- The bent front of a robot's MIG torch. It leads 350 A, shielding gas (15 litres a minute) and a 4 mm wire liner from the torch body to the nozzle.
- Datum: the body's front face on its axis; mm.
- Body: 16.1 socket, in which the neck stands 30 deep. A cutting ring for 16 mm tube and its union nut, which ends 8 ahead of the datum, clamp it and bring the current.
- An M5 screw with a cone point comes from above, 16.5 behind the datum, and must fix the neck's angle.
- Front end: 165.4 ahead and 58.1 below the axis, pointing 24.5° downward.
- There a gas diffuser with an M12 thread, 16 long, screws in, and a nozzle insulator, 16 bore and 24 long, is pushed over the outside.
- Arc heat and spatter.
- 120 a year.

Current and heat both call for copper, and a bent tube carries current, gas and liner without a joint.

The outside is 16 mm, as cutting ring and insulator ask. A 3 mm wall leaves a 10 mm bore, and round the 4 mm liner 66 mm² stays free for gas, which then flows at under 4 m/s. The narrowest metal is at the M12 thread: 88 mm², or 4.0 A/mm² at 350 A. With a thinner wall the bore would be wider than the thread's core, and the thread would lose depth.

There is one bend of 24.5°. Its 60 mm radius is nearly four diameters, so the thick wall stays round and the wire runs easily. It leaves straight ends of 55 and 127 mm, enough for the clamping and for the insulator.

The front is bored and tapped 19 mm deep. A dimple, 4 mm wide and 1.6 deep at its point, takes the screw's point and sets the angle. Nickel plating protects the copper.

The part in build123d (millimetres):

```python
"""Torch neck."""

import math
from collections import namedtuple
from functools import cache
from types import SimpleNamespace
from build123d import *

GRID = 50.8
GRID_Y = 24
TOP_L = GRID * GRID_Y
TOP_Z = 915
PLATE_W = 5 * GRID
PLATE_T = 20
PLATE_SHEET = 2
ARM_Y, ARM_Z = (TOP_L - PLATE_W) / 2, TOP_Z + PLATE_SHEET + PLATE_T
SHOULDER_H, UPPER_ARM_L, FOREARM_L, WRIST_OFFSET, FLANGE_L = 245, 540, 540, 150, 160
SEAT_1, SEAT_2, SEAT_3, SEAT_4, SEAT_5, SEAT_6 = 66, 122, 112, 165, 80, 120  # each drive's face, along its axis
BOARD_T = 1.6
SPACER_L = 6
CHIP_H, CHIP_GAP = 0.9, 0.5  # an encoder chip's height over the board, and the air between it and its ring
OUT_RING_T = 5
RING_GAP = CHIP_H + CHIP_GAP
SLOTS = {"J1": (6.4, 122, 4.5), "J2": (6.4, 178, 4.5), "J3": (6, 270, 4.5), "J4": (4.9, 30, 3.5), "J5": (2.7, 90, 3.5), "J6": (2.7, 210, 3.5), "bus": (2.7, 330, 3), "sensor": (3.9, 150, 1.5)}
SHIELD_T = 8
TIE_PLACES = 16  # equal holes in the circular spline, as it is sold: two take dowels, which only clock it, the others class 12.9 screws, which carry its torque
SHIM_T = 1  # on the inner ring; each shim is chosen to stand its drive's "nip" over the hub's face, within 0.005
Plug = namedtuple("Plug", "name nose socket body")  # sizes along the radius, across and along the axis
POWER_PLUG = Plug("Motor plug", (9.6, 9.6, 10), (12.4, 12.4, 12), (9.6, 11, 10))  # 2 x 2 poles at 4.2 pitch
WRIST_PLUG = Plug("Wrist motor plug", (4, 12.6, 6), (6.4, 15, 7), (5, 13, 7))  # 4 poles in a row at 3 pitch


def drive_sizes(**sizes):
    """One size of drive. Its z runs along the joint's axis toward the output, from the face of the casting that it is screwed to."""
    s = SimpleNamespace(**sizes)
    s.race_z = 2 + s.cross[2]  # outer face of the crossed roller bearing
    s.hub_z = s.race_z + SHIM_T  # the hub's face, on which the torque sensor lies
    s.pilot_z = s.hub_z + 3
    s.cap_z = s.race_z + 2 + s.seal[2]
    s.out_z = s.cap_z + 1 + s.sensor_t  # output face
    s.beam_z = s.out_z - 3
    s.relief_d = (s.cross[0] + s.cross[1]) / 2 + 2.5
    s.flex_z = -1 - s.flex_l  # open end of the flexspline
    s.spline_z = s.flex_z + 2 + s.spline_w
    s.front_z = s.flex_z - 7  # front face of the rotor's fixed bearing
    s.stator_z = s.flex_z - 16
    s.motor_z = s.stator_z - s.stator_l - 3  # rear face of the motor housing
    s.shield_z = s.motor_z - SHIELD_T
    s.brake_z = s.shield_z + 1 - s.brake_l
    s.board_z = s.brake_z - SPACER_L
    s.end_z = s.board_z - BOARD_T - RING_GAP - OUT_RING_T
    return s


LARGE = drive_sizes(name="Large", gear=32, ratio=120, flange_d=141, pilot_d=122, flange_screws=(5, 35, 131, 12), seat_t=16, skirt_d=143, web_t=8,
                    cross=(80, 120, 16), seal=(85, 110, 6), sensor_d=120, sensor_t=10, rim_d=101, beam_w=12, out_screws=(5, 16, 110, 12), hub_screws=(8, 45, 40, 8),
                    spline_d=110, spline_w=14, spigot_d=90, tie_screws=(5, 75, 100, TIE_PLACES), flex_d=82, flex_l=40, boss_d=52, boss_bore=26, boss_t=11,
                    wave_w=12, wave_screws=(4, 16, 42, 4), front=(30, 42, 7), rear=(25, 37, 7), stator_d=90, stator_l=28, rotor_d=55,
                    brake_d=86, brake_l=15, brake_screws=(4, 16, 76, 3), tube_d=20, dowel=4,
                    input_seal=(50, 58, 4), tube_seal=(20, 26, 4), tie_dowel=(5, 24), plug=POWER_PLUG, plug_r=50, nip=0.02, harness=list(SLOTS))
MEDIUM = drive_sizes(name="Medium", gear=25, ratio=100, flange_d=119, pilot_d=98, flange_screws=(4, 30, 109, 12), seat_t=14, skirt_d=121, web_t=7,
                     cross=(60, 90, 13), seal=(65, 82, 5), sensor_d=100, sensor_t=8, rim_d=81, beam_w=9, out_screws=(5, 14, 90, 8), hub_screws=(6, 35, 30, 8),
                     spline_d=85, spline_w=10, spigot_d=67, tie_screws=(4, 80, 75, TIE_PLACES), flex_d=63.5, flex_l=33, boss_d=40, boss_bore=20, boss_t=8,
                     wave_w=10, wave_screws=(4, 14, 35, 4), front=(25, 37, 7), rear=(20, 32, 7), stator_d=68, stator_l=36, rotor_d=37,
                     brake_d=65, brake_l=14, brake_screws=(3, 16, 57, 3), tube_d=16, dowel=4,
                     input_seal=(45, 52, 4), tube_seal=(16, 22, 3), tie_dowel=(4, 20), plug=POWER_PLUG, plug_r=39.5, nip=0.02, harness=list(SLOTS)[3:])
SMALL = drive_sizes(name="Small", gear=20, ratio=100, flange_d=83, pilot_d=71, flange_screws=(3, 25, 77, 8), seat_t=12, skirt_d=84, web_t=6,
                    cross=(40, 65, 10), seal=(45, 58, 4), sensor_d=70, sensor_t=7, rim_d=55, beam_w=9, out_screws=(4, 12, 62, 8), hub_screws=(5, 30, 24, 8),
                    spline_d=70, spline_w=7.5, spigot_d=54, tie_screws=(3, 60, 62, TIE_PLACES), flex_d=50.8, flex_l=29, boss_d=32, boss_bore=16, boss_t=7,
                    wave_w=8, wave_screws=(3, 12, 28, 4), front=(20, 32, 7), rear=(17, 26, 5), stator_d=50, stator_l=20, rotor_d=29,
                    brake_d=54, brake_l=13, brake_screws=(3, 16, 46, 3), tube_d=12, dowel=3,
                    input_seal=(35, 42, 4), tube_seal=(12, 16, 3), tie_dowel=(3, 16), plug=WRIST_PLUG, plug_r=30.7, nip=0.01, harness=list(SLOTS)[4:])
TORCH_AHEAD, TORCH_UP, TORCH_RISE = 250, 138, 22.5  # the nose of the torch body, from the flange
LOCK_T = 22
NUT_THREAD_L = 11
NECK_D, NECK_WALL, NECK_IN, NECK_OUT, NECK_BEND, NECK_R, NECK_END = 16, 3, 30, 38, 24.5, 60, 140
DIFFUSER_THREAD_L = 16
Z2 = ARM_Z + SHOULDER_H
Z3, Y5 = Z2 + UPPER_ARM_L, ARM_Y - FOREARM_L
Joint = namedtuple("Joint", "name drive at holds turns lay clock", defaults=[0])
JOINTS = (Joint("J1", LARGE, Plane((0, ARM_Y, ARM_Z + SEAT_1), (0, -1, 0), (0, 0, -1)).location, "shoulder", "cart", 30, 120),  # no socket lies under the J2 drive
          Joint("J2", LARGE, Plane((-SEAT_2, ARM_Y, Z2), (0, 1, 0), (-1, 0, 0)).location, "shoulder", "upper arm", 150),
          Joint("J3", MEDIUM, Plane((-SEAT_3, ARM_Y, Z3), (0, 0, -1), (1, 0, 0)).location, "upper arm", "elbow", 240),
          Joint("J4", SMALL, Plane((0, ARM_Y - SEAT_4, Z3), (-1, 0, 0), (0, -1, 0)).location, "elbow", "forearm", 330),
          Joint("J5", SMALL, Plane((-SEAT_5, Y5, Z3), (0, 1, 0), (-1, 0, 0)).location, "forearm", "wrist", 330),
          Joint("J6", SMALL, Plane((-WRIST_OFFSET, Y5 - SEAT_6, Z3), (0, 0, 1), (0, -1, 0)).location, "wrist", "flange", 60))
J1, J2, J3, J4, J5, J6 = JOINTS
FLANGE_AT = J6.at * Pos(0, 0, FLANGE_L - SEAT_6)  # x up, z forward
TORCH_AT = FLANGE_AT * Pos(TORCH_UP, 0, TORCH_AHEAD) * Rot(0, 180 - TORCH_RISE, 0) * Rot(0, 0, 180)  # z back along the body, x up
PITCH = {3: 0.5, 4: 0.7, 5: 0.8, 6: 1, 8: 1.25, 10: 1.5, 12: 1.75, 16: 1.5, 20: 1.5, 24: 1.5, 50: 1.5}
POINT = math.tan(math.radians(31))  # a 118 degree drill point
Holes = namedtuple("Holes", "at points d depth kind through bore sink", defaults=["drill", True, None, None])


def above(z):
    return Pos(0, 0, z)


def radial(radius, z, angle=0):
    """A place on a cylinder, with z pointing outward."""
    return Rot(0, 0, angle) * Pos(radius, 0, z) * Rot(0, 90, 0)


def tap_drill(d):
    return round(d - PITCH[d] + 0.001, 1)


def drilled_depth(h):
    """How far the drill goes at full diameter."""
    return h.depth + (0 if h.through else {"drill": 0, "tap": 2 * PITCH.get(h.d, 0), "ream": 1}[h.kind])


def chamfered(points):
    """A closed outline in which (a, b, c) is the corner (a, b) with a chamfer c."""
    out = []
    for k, p in enumerate(points):
        here = Vector(p[0], p[1])
        if len(p) == 2:
            out.append((p[0], p[1]))
            continue
        for q in (points[k - 1], points[(k + 1) % len(points)]):
            v = here + (Vector(q[0], q[1]) - here).normalized() * p[2]
            out.append((v.X, v.Y))
    return out


def half_section(profile):
    """The sketch to revolve about z, from (diameter, z) corners."""
    return Plane.XZ * Face(Wire.make_polygon(chamfered([(p[0] / 2, *p[1:]) for p in profile])))


def turned(profile):
    return Solid.revolve(half_section(profile), 360, Axis.Z)


def hole_tool(h):
    core = {"drill": h.d, "tap": h.d if h.kind != "tap" else tap_drill(h.d), "ream": h.d - 0.2}[h.kind]
    mouth = [(h.d, 0)]
    if h.bore:
        mouth = [(h.bore[0], 0), (h.bore[0], -h.bore[1]), (h.d, -h.bore[1])]
    if h.sink:
        mouth = [(h.sink, 0), (h.d, (h.d - h.sink) / 2)]
    deep = drilled_depth(h)
    floor = [(0, -deep)] if h.through else [(core, -h.depth), (core, -deep)] * (deep > h.depth) + [(0, -deep - core / 2 * POINT)]
    return turned([(0, 2), (mouth[0][0], 2), *mouth, (h.d, -h.depth), *floor])


def drill(*sets):
    """Cuts sets of holes in the part that is being built."""
    add([hole_tool(h).moved(h.at * Pos(*p)) for h in sets for p in h.points], mode=Mode.SUBTRACT)


NOZZLE_AT = TORCH_AT * Pos(0, 0, -NECK_OUT) * Rot(0, 180 + NECK_BEND, 0) * Pos(0, 0, NECK_END)  # the neck's end, z toward the arc
NECK_SCREW_Z = (NUT_THREAD_L + LOCK_T) / 2
NECK_TAP = DIFFUSER_THREAD_L + 3


def neck_end(z):
    """A point on the neck's last leg, in the torch's frame."""
    return (TORCH_AT.inverse() * NOZZLE_AT * above(z)).position


def neck_tube(bore, outside, start, end):
    with BuildPart() as part:
        with BuildLine() as path:
            FilletPolyline((0, 0, start), (0, 0, -NECK_OUT), neck_end(end), radius=NECK_R)
        with BuildSketch(Plane.XY.offset(start)):
            Circle(outside / 2)
            Circle(bore / 2, mode=Mode.SUBTRACT)
        sweep(path=path.wire())
    return part.part


def neck_holes():  # the neck screw's cone point sits in this dimple and keys the bend
    return [Holes(radial(NECK_D / 2, NECK_SCREW_Z), [(0, 0)], 4, 0.4, through=False)]


@cache
def make_torch_neck():
    with BuildPart() as part:
        add(neck_tube(NECK_D - 2 * NECK_WALL, NECK_D, NECK_IN, 0))
        add(Solid.make_cylinder(6, NECK_TAP).moved(TORCH_AT.inverse() * NOZZLE_AT * above(-NECK_TAP)), mode=Mode.SUBTRACT)  # M12 for the diffuser
        drill(*neck_holes())
    return part.part


result = make_torch_neck()
```
